This is the cylindrical middle of a horizontal air receiver, closed by two dished heads. 600 a year.

Angles count from the top, positive toward the operator; lengths count from mid-length.

- Heads: 762 mm outside diameter, butt welded to both ends.
- Round couplings pass through the wall and are welded in: 92 mm diameter at 0° and −559, 0, +559 mm; 76 mm at ±45° and ±559 mm; 28 mm at 180° and 0 mm; 19 mm at 70° and 0 mm.
- Four feet, centred at ±540 mm and 203 mm wide, are welded on between 135° and 153° on both sides.
- Two brackets are welded on: the nameplate's, 102 mm wide and 140 mm along the tank, at 70° and −280 mm; the drain pipe's, 50 mm wide and 6 mm thick, at 137° and +14 mm.
- Pressure: 13.8 bar, ASME Section VIII, Division 1, design stress 138 MPa. Seams are not radiographed; a butt weld made from both sides counts for 0.7.
- It holds at least 612 litres, to which the heads add 146 for 200 US gallons in all, is at most 1600 mm long and weighs at most 180 kg.
- Water collects along the bottom.

Pressure sets the wall. With 6 mm plate the bore is 750 mm, and the code asks for 1.38 × 375 / (138 × 0.7 − 0.83) = 5.4 mm. 8 mm plate would weigh about 206 kg even at the shortest length that holds 612 litres, over the limit. I use 6 mm pressure vessel steel P355, at about 157 kg.

A length of 1422 mm gives 628 litres. It also leaves about 70 mm between each foot and the end seam.

The plate is laser cut flat with every opening in it, then rolled and closed by one butt weld with a 1 mm root gap. Each opening is 1.6 mm larger than its coupling. Rolling narrows a hole toward the inside, and the largest coupling still has about 0.3 mm a side there.

The lengthwise seam carries the full hoop stress, so I keep it away from everything else. At −95° it lies more than 250 mm from the nearest coupling or foot, and well above the water.

The part in build123d (millimetres):

```python
"""Shell."""

from collections import namedtuple
from math import tan
from build123d import *

DIAMETER = 762
SHELL_LENGTH = 1422
WALL = 6  # shell and heads
SEAM_ANGLE = -95  # all angles round the tank count from the top, toward +X
SEAM_GAP = 1  # root gap of the lengthwise seam, a square butt that is submerged arc welded from both sides
R_OUT = DIAMETER / 2
R_IN, R_MID = R_OUT - WALL, R_OUT - WALL / 2
Boss = namedtuple("Boss", "d length height")
BOSS = {
    "2-1/2": Boss(92, 46, 22),
    "2": Boss(76, 43, 16),
    "1/2": Boss(28, 24, 24 - WALL),  # the drain ends flush inside
    "1/4": Boss(19, 17.5, 10),  # for the gauge
}
OPENING = {size: boss.d + 1.6 for size, boss in BOSS.items()}  # cut in the plate
PORT_PITCH, SIDE_ANGLE = 559, 45
GAUGE_ANGLE = 70  # gauge and nameplate
TOP_PORTS = [(0, y) for y in (-PORT_PITCH, 0, PORT_PITCH)]
SIDE_PORTS = [(a, y) for a in (-SIDE_ANGLE, SIDE_ANGLE) for y in (-PORT_PITCH, PORT_PITCH)]
DRAIN_PORT, GAUGE_PORT = (180, 0), (GAUGE_ANGLE, 0)
PORTS = {"2-1/2": TOP_PORTS, "2": SIDE_PORTS, "1/2": [DRAIN_PORT], "1/4": [GAUGE_PORT]}


def on_shell(angle, y, out=0):
    """A place on the shell's outside, about the tank's middle, with Z pointing outward."""
    return Location((0, y, 0), (0, angle, 0)) * Location((0, 0, R_OUT + out))


with BuildPart() as shell:
    with BuildSketch(Plane.XZ):
        Circle(R_OUT)
        Circle(R_IN, mode=Mode.SUBTRACT)
        with PolarLocations(R_IN, 1, 90 - SEAM_ANGLE):
            Rectangle(4 * WALL, SEAM_GAP, mode=Mode.SUBTRACT)  # lengthwise seam
    extrude(amount=SHELL_LENGTH / 2, both=True)
    for size, ports in PORTS.items():
        r = OPENING[size] / 2
        for port in ports:  # cut round in the flat, an opening narrows inward once rolled
            for out in (-2 * WALL, WALL):
                with BuildSketch(on_shell(*port, out)):
                    Ellipse((R_OUT + out) * tan(r / R_MID), r)
            loft(mode=Mode.SUBTRACT)

result = shell.part
```
